- Rotating half of a rear wheel's cable brake on a 660 kg laden vehicle that does 32 km/h. Only the two rear wheels are braked.
- Datum: the axle flange's outer face, 132 mm across, with a 62 mm spigot and four 12.7 mm studs on a 101.6 mm circle. The wheel bolts on over this part.
- The shoes, 159.2 mm across when released and 33 mm wide, lie from 13 to 46 mm inboard of the flange's face.
- A fixed backing plate, 176 mm across, begins 46 mm inboard.
- Inside the wheel there is room for 184 mm diameter.
- Torque: up to 400 Nm. Heat, grit and water.
- Needed: 4,000 a year.

Rubbing shoes, heat and grit call for cast iron, sand-cast, then turned where it fits and rubs. Outside it is painted.

The friction bore is 160 mm, 0.4 mm clear of the released shoes all round. The 6 mm web sits on the flange, centred by a 62.1 mm bore, with 13.5 mm holes for the studs; the wheel clamps it there. The rim reaches 44 mm inboard of the flange's face. That covers the shoes but for their last 2 mm, and leaves 2 mm to the backing plate.

The outside is 176 mm, well inside the wheel. After the first 14 mm it tapers to 174 mm at the mouth, as draft for the mould, so the wall goes from 8 to 7 mm.

A stop from full speed puts 0.5 x 660 x 8.9² / 2 = 13 kJ into each drum. At about 2.2 kg it warms by some 12 K.

The part in OpenSCAD (millimetres):

```openscad
// Brake drum. z = 0 is the web's outer face, against the wheel; the axle flange's face lies at z = -6, and inboard is -z.

$fn = 96;

RIM_BORE = 62.1;
STUD_CIRCLE = 101.6;
STUD_HOLE = 13.5;
DRUM_D = 176;
DRUM_BORE = 160;
DRUM_W = 50;
DRUM_T = 6;
DRUM_BAND = 14;

r = DRUM_D / 2;
bore = DRUM_BORE / 2;
eps = 0.1;

module studs() {
    for (a = [45 : 90 : 315])
        rotate([0, 0, a])
            translate([STUD_CIRCLE / 2, 0, -DRUM_T - eps])
                cylinder(d = STUD_HOLE, h = DRUM_T + 2 * eps);
}

module drum() {
    difference() {
        rotate_extrude($fn = 288)
            polygon([
                [RIM_BORE / 2, 0],
                [r - 1, 0],
                [r, -1],
                [r, -DRUM_BAND],
                [r - 1, -DRUM_W],
                [bore, -DRUM_W],
                [bore, -DRUM_T],
                [RIM_BORE / 2, -DRUM_T],
            ]);
        studs();
    }
}

drum();
```
